Design the left half of the hollow handle by which a 3 kg leaf blower is carried and run. Measured forward (x) from the housing's front face and up (z) from the ground, its ends enter the housing's posts at x −358, z 189, pointing down and 22° back, and x −165, z 200, pointing down and 28° forward, and are clamped by screws at x −375, z 168 and x −162, z 190. Inside go a 14 mm wide trigger on 4 mm pins at x −203, z 225, turning 7°, with a 3 mm thick tail that ends 59 mm behind the pins, its top level with their axis at rest, and an 8 mm return spring 43 mm behind the pins, its top at z 240; a microswitch 6.4 mm thick with holes 9.5 mm apart, centred at x −210, z 237; and a 50 x 25 mm key panel with its top at x −196.5, z 263. A 50 N push on the outlet puts about 220 N on the front end and 170 N on the rear. Gloved hands, damp weather, 60,000 a year.

The ends carry the worst load, so I start there. Each is a stub with a flange 3.5 mm wider fore and aft, which lies behind the post's wall and can't pull out. A screw also clamps the 2 mm floor of an eye in each stub. The front eye is round and locates the handle; the rear one is a slot, so shrinkage can't force the holes.

The half is injection moulded in glass-filled PP for stiffness, 2.5 mm thick, but 2 mm in the stubs' walls, and drawn sideways. The grip is 35 mm wide over both halves, which suits a gloved hand.

Everything inside is laid in from the open side. There is a socket for the trigger's pin, two ribs that stop its tail at either end of the 7°, a cupped seat for the spring, and two pegs for the switch. Two bosses take the screws that close the handle, and a 1.5 mm lip aligns the other half.

The model, in CadQuery:

```python
"""Left handle."""

from functools import cache
from math import atan2, cos, degrees, dist, hypot, radians, sin, tan
import cadquery as cq

WALL, DRAFT, RIB_DRAFT, PLAY, RECESS = 2.5, 0.6, 0.55, 0.2, 0.7
REACH = 80  # past the widest place of the shells
SIDE = cq.Plane.named("XZ")  # the parting; outlines on it grow toward the right side


def on_side(x, z, angle=0):
    return cq.Plane((x, 0, z), (cos(radians(angle)), 0, sin(radians(angle))), SIDE.zDir)


def xz(plane, x, y):
    place = plane.toWorldCoords((x, y, 0))
    return place.x, place.z


def bar(x0, x1, y0, y1):
    return [(x0, y0), (x1, y0), (x1, y1), (x0, y1)]


REAR_SEAM, FRONT_SEAM = on_side(-358, 189, -22), on_side(-165, 200, 28)
ARCH = [
    (-320, 152, -402, 152, 43), (-330, 166, -400, 167, 34), (-336, 175, -394, 182, 24), (-338, 184, -383, 199, 19),
    (-335, 194, -371, 218, 17.5), (-326, 202, -348, 237, 17.5), (-305, 207.5, -312, 246, 17.5), (-255, 217, -261, 256, 17.5),
    (-222, 221, -222, 258, 17.5), (-208, 217, -185, 254, 19), (-199, 204, -160, 232, 19.5), (-190, 188, -141, 212, 20),
    (-185, 174, -119, 189, 20.5), (-190, 163, -99, 169, 24), (-205, 148, -85, 148, 27),
]
HEAD = [(-240, 238), (-228, 260.5), (-165, 260.5), (-150, 243), (-148.5, 221), (-155, 208), (-190, 226)]
GUARD = [(-269, 228), (-260, 215.5), (-196, 221.5), (-196, 234)]
SEAMS = [xz(REAR_SEAM, -45, 0), xz(REAR_SEAM, 34, 0), xz(FRONT_SEAM, -36, 0), xz(FRONT_SEAM, 40, 0)]
HANDLE_ZONE = [*SEAMS, (-130, 280), (-400, 280)]
STUBS = [(REAR_SEAM, 9, 9, (-375, 168)), (FRONT_SEAM, 13, 11, (-162, 190))]  # the handle's ends: seam, half length, half width, screw
STUB_L, EYE, EYE_T = 20, 17, 2  # a screw of the body clamps the floor of each stub's eye
HANDLE_SCREWS = [(-228, 243), (-318, 226)]
FLOAT = 0.6  # each way, for unlike shrinkage: the first screw's nest locates two halves, the front eye the handle; the others are slots
WELL_BOSS = 12.4
BOSS = 8
PILOT = 3.2
CLEAR = 4.3
NEST = 1.5
LIP = 1
PIVOT, PIN, TRIGGER_W, TRIGGER_TURN = (-203, 225), 4, 14, 7
TAIL_END, TAIL_T = -59, 3
TRIGGER_SPRING_AT = (-43, -12)
TRIGGER_SPRING_L = 27
TRIGGER_SPRING_D = 8
SWITCH_AT = (-210, 229.7)
SWITCH_PEGS = [(-4.75, 7.3), (4.75, 7.3)]
PANEL_AT = (-196.5, 263)
PANEL_L = 50
PANEL_W = 25
PANEL_H = 7.5
BUTTON_X = 12
BOARD_T = 1.6


def eased(rows, count):
    """Rows at even steps, on curves that pass through the given ones and never overshoot them."""
    steps = [dist(a, b) for a, b in zip(rows, rows[1:])]
    rates = [[(v - u) / h for u, v in zip(a, b)] for a, b, h in zip(rows, rows[1:], steps)]
    slopes = [rates[0], *([2 * p * q / (p + q) if p * q > 0 else 0 for p, q in zip(a, b)] for a, b in zip(rates, rates[1:])), rates[-1]]
    for i in range(count):
        s, k = i * sum(steps) / (count - 1), 0
        while k < len(steps) - 1 and s > steps[k]:
            s, k = s - steps[k], k + 1
        t, h = s / steps[k], steps[k]
        yield [a + t * t * (3 - 2 * t) * (b - a) + h * t * (1 - t) * ((1 - t) * p - t * q) for a, b, p, q in zip(rows[k], rows[k + 1], slopes[k], slopes[k + 1])]


def skin(frames, weights, inset, past):
    """A smooth half body through polygons that begin and end on the parting. A corner is rounded by its weight."""
    wires = []
    for k, frame in enumerate(frames):
        before, after = frames[max(k - 1, 0)], frames[min(k + 1, len(frames) - 1)]
        ahead, sides = (frame[0] - frame[-1]).cross(SIDE.zDir).normalized(), []
        for j in range(len(frame) - 1):
            inward = ahead.cross(frame[j + 1] - frame[j]).normalized()
            run = after[j] + after[j + 1] - before[j] - before[j + 1]
            sides.append((inward, inset * hypot(1, run.dot(inward) / run.dot(ahead))))
        points = [p + (m + n) * ((a + b) / 2 / (1 + m.dot(n))) for p, (m, a), (n, b) in zip(frame, sides[:1] + sides, sides + sides[-1:])]
        for end, near in ((0, 1), (-1, -2)):
            points[end] += (points[end] - points[near]) * ((past - points[end].y) / (points[end].y - points[near].y))
        knots = [p + (q - p) * (a / (a + b)) for p, q, a, b in zip(points, points[1:], weights, weights[1:])]
        curves = [cq.Edge.makeBezier([*curve]) for curve in zip(knots, points[1:], knots[1:])]
        wires.append(cq.Wire.assembleEdges([*curves, cq.Edge.makeLine(knots[-1], knots[0])]))
    return cq.Solid.makeLoft(wires)


@cache
def arch(inset):
    frames = []
    for xi, zi, xo, zo, w in eased(ARCH, 36):
        inner, outer, out = cq.Vector(xi, 0, zi), cq.Vector(xo, 0, zo), SIDE.zDir * w
        lean = (inner - outer) * 0.03
        frames.append([outer, outer + lean + out * 0.96, (inner + outer) * 0.5 + out, inner - lean + out * 0.96, inner])
    return skin(frames, [0, 2, 1, 2, 0], inset, 2 + inset / 5)


def shrunk(outline, inset):
    """The outline with each side moved inward."""
    points = [cq.Vector(*p) for p in outline]
    runs = [(q - p).normalized() for p, q in zip(points, points[1:] + points[:1])]
    way = 1 if sum(p.cross(q).z for p, q in zip(points, points[1:] + points[:1])) > 0 else -1
    moved = [p + cq.Vector(0, 0, way).cross(a + b) * (inset / (1 + a.dot(b))) for p, a, b in zip(points, runs[-1:] + runs, runs)]
    return [(p.x, p.y) for p in moved]


def prism(outline, depth=REACH, inset=0, start=0, at=SIDE, taper=DRAFT, edge=0, corner=0):
    """An outline on the parting, drawn sideways with draft; edge rounds its outer edge, corner the outline."""
    height = depth - inset - start
    if corner:
        points = shrunk(outline, inset)
        sketch = cq.Sketch().polygon([*points, points[0]]).vertices().fillet(corner)
        solid = cq.Workplane(at).workplane(offset=start).placeSketch(sketch).extrude(height, taper=taper)
        return solid.faces("<Y").edges().fillet(edge - inset).val()
    low, high = (
        [at.toWorldCoords((x, y, start + h)) for x, y in shrunk(outline, inset + h * tan(radians(taper)))]
        for h in (0, height)
    )
    loops = [low, high, *zip(low, low[1:] + low[:1], high[1:] + high[:1], high)]
    faces = [cq.Face.makeFromWires(cq.Wire.makePolygon([*loop], close=True)) for loop in loops]
    return cq.Solid.makeSolid(cq.Shell.makeShell(faces))


def rib(outline, start=0, at=SIDE):
    return prism(outline, start=start, at=at, taper=-RIB_DRAFT)


def pin(x, z, d, start=0, end=REACH, taper=RIB_DRAFT):
    """A round boss or core along the draw, d across at its start and thicker toward the side."""
    base = SIDE.toWorldCoords((x, z, start))
    if taper:
        return cq.Solid.makeCone(d / 2, d / 2 + (end - start) * tan(radians(taper)), end - start, base, SIDE.zDir)
    return cq.Solid.makeCylinder(d / 2, end - start, base, SIDE.zDir)


def slotted(x, z, d, start, end, datum, taper=0):
    """A core along the draw: round at the datum, elsewhere a slot that points at it."""
    if (x, z) == datum:
        return pin(x, z, d, start, end, taper=taper)
    plane = on_side(x, z, degrees(atan2(z - datum[1], x - datum[0])))
    return cq.Workplane(plane).workplane(offset=start).slot2D(2 * FLOAT + d, d).extrude(end - start, taper=-taper).val()


def spring_seat(x, z, d):
    """A roof with two cheeks that cup the top of a coil spring."""
    roof = rib([(x + a, z + b) for a, b in [(-3.4, -3.5), (-2, -3.5), (-2, 0.05), (2, 0.05), (2, -3.5), (3.4, -3.5), (3.4, 1.8), (-3.4, 1.8)]])
    return roof.cut(cq.Solid.makeCylinder(d / 2 + PLAY, 5, cq.Vector(x, 0, z), cq.Vector(0, 0, -1)))


def screw_boss(x, z, end=REACH):
    return pin(x, z, BOSS, -NEST, end).cut(pin(x, z, PILOT + 0.1, -NEST, end, taper=-RIB_DRAFT))


def half_shell(form, outside, room, cuts, screws, eyes):
    """The outside less its room. The left half's bosses and lip nest in the right half. Eyes meet flat."""
    datum = screws[0]
    shell = outside.cut(room.cut(*[screw_boss(x, z) for x, z in screws]), *cuts).clean()

    # the lip
    inside = form(WALL - LIP).intersect(cq.Face.makePlane(2000, 2000, (0, 0, 0), (0, -1, 0)))
    rim = cq.Compound.makeCompound(cq.Workplane(obj=shell).faces(">Y").vals())
    joint = rim.intersect(inside)
    lip = cq.Compound.makeCompound([cq.Solid.extrudeLinear(face, cq.Vector(0, NEST, 0)) for face in joint.Faces()])
    flat = [pin(x, z, EYE + 1.4, -2, 2, taper=0) for x, z in eyes]
    lip = lip.cut(*[slotted(x, z, WELL_BOSS + 0.6, -2, 1, datum) for x, z in screws], *flat)

    shell = shell.fuse(lip, *[screw_boss(x, z, 0) for x, z in screws]).clean()
    return cq.Workplane(obj=shell).mirror("XZ")


@cache
def handle_form(inset):
    """Grip, head, finger guard, and the flanged stubs that the body's posts trap."""
    head = prism(HEAD, 16, inset, -0.5, taper=1.5, edge=4.5, corner=8 - inset)
    guard = prism(GUARD, 18.3, inset, -0.7, edge=3, corner=4 - inset)
    zone = prism(HANDLE_ZONE, inset=inset + 0.05, start=-inset / 10)
    form = arch(inset).fuse(head, guard).intersect(zone)
    stubs = []
    for seam, a, w, screw in STUBS:
        stubs.append(prism(bar(-a, a, -STUB_L - 2 * inset, 2 + 2 * inset), w, inset * 0.8, -inset / 10, seam))
        if not inset:
            stubs += [prism(bar(-a - 3.5, a + 3.5, -5.3, -WALL - 0.1), w - 1, at=seam), pin(*screw, EYE, 0, w, taper=-DRAFT)]
    return form.fuse(*stubs).clean()


def handle_windows():
    (px, pz), (x, z) = PIVOT, PANEL_AT
    return [prism([(px - 55, pz - 17), (px - 9, pz - 17), (px + 3, pz - 6), (px + 3, pz - 1), (px - 55, pz - 1)], TRIGGER_W / 2 + 0.3, start=-1),
            prism(bar(x - PANEL_L / 2 - 0.3, x + PANEL_L / 2 + 0.3, z - PANEL_H + 0.5, z + 2), PANEL_W / 2 + PLAY, start=-1)]


def handle_room():
    (px, pz), (sx, sz), (x, z) = PIVOT, SWITCH_AT, PANEL_AT
    lift, ledge = -TAIL_END * sin(radians(TRIGGER_TURN)), z - PANEL_H - BOARD_T
    return handle_form(WALL).cut(
        pin(px, pz, PIN + 4, TRIGGER_W / 2 + 0.4).cut(pin(px, pz, PIN + 0.3, TRIGGER_W / 2, taper=-RIB_DRAFT)),
        *[rib(bar(px + TAIL_END - 0.4, px + TAIL_END + 1.4, pz + low, pz + high)) for low, high in ((-12, -TAIL_T - 0.1), (lift + 0.1, 35))],  # the trigger's stops
        spring_seat(px + TRIGGER_SPRING_AT[0], pz + TRIGGER_SPRING_AT[1] + TRIGGER_SPRING_L, TRIGGER_SPRING_D),
        *[pin(sx + a, sz + b, 4, 3.3) for a, b in SWITCH_PEGS],
        *[pin(sx + a, sz + b, 2.2, 0.5, 3.3, taper=0) for a, b in SWITCH_PEGS],
        *[pin(*screw, EYE + 0.2) for *_, screw in STUBS],
        rib(bar(-12, -8, -14, -6.5), at=FRONT_SEAM),  # the eyes, and a web to the front stub's wall
        *[rib(bar(x + a - 0.8, x + a + 0.8, ledge - 6, ledge - 0.05), 5) for a in (-BUTTON_X, BUTTON_X)],
    )


marks = [prism(bar(-40, 40, 10, 11.2), 30, start=-1, at=REAR_SEAM, taper=0), prism(bar(-1.5, 1.5, -6, 6), 30, start=10, at=on_side(-355, 210, 25), taper=0),
         prism(bar(-0.6, 0.6, 0, 30), 30, start=-1, at=on_side(-243, 232.5, -12), taper=0)]
eyes = [screw for *_, screw in STUBS]
pockets = [slotted(x, z, WELL_BOSS + PLAY, EYE_T, 15, eyes[-1], RIB_DRAFT) for x, z in eyes]
pockets += [slotted(x, z, CLEAR, -1, EYE_T, eyes[-1]) for x, z in eyes]

result = half_shell(handle_form, handle_form(0), handle_room(), [*handle_windows(), *pockets, *[mark.cut(arch(RECESS)) for mark in marks]], HANDLE_SCREWS, eyes)
```
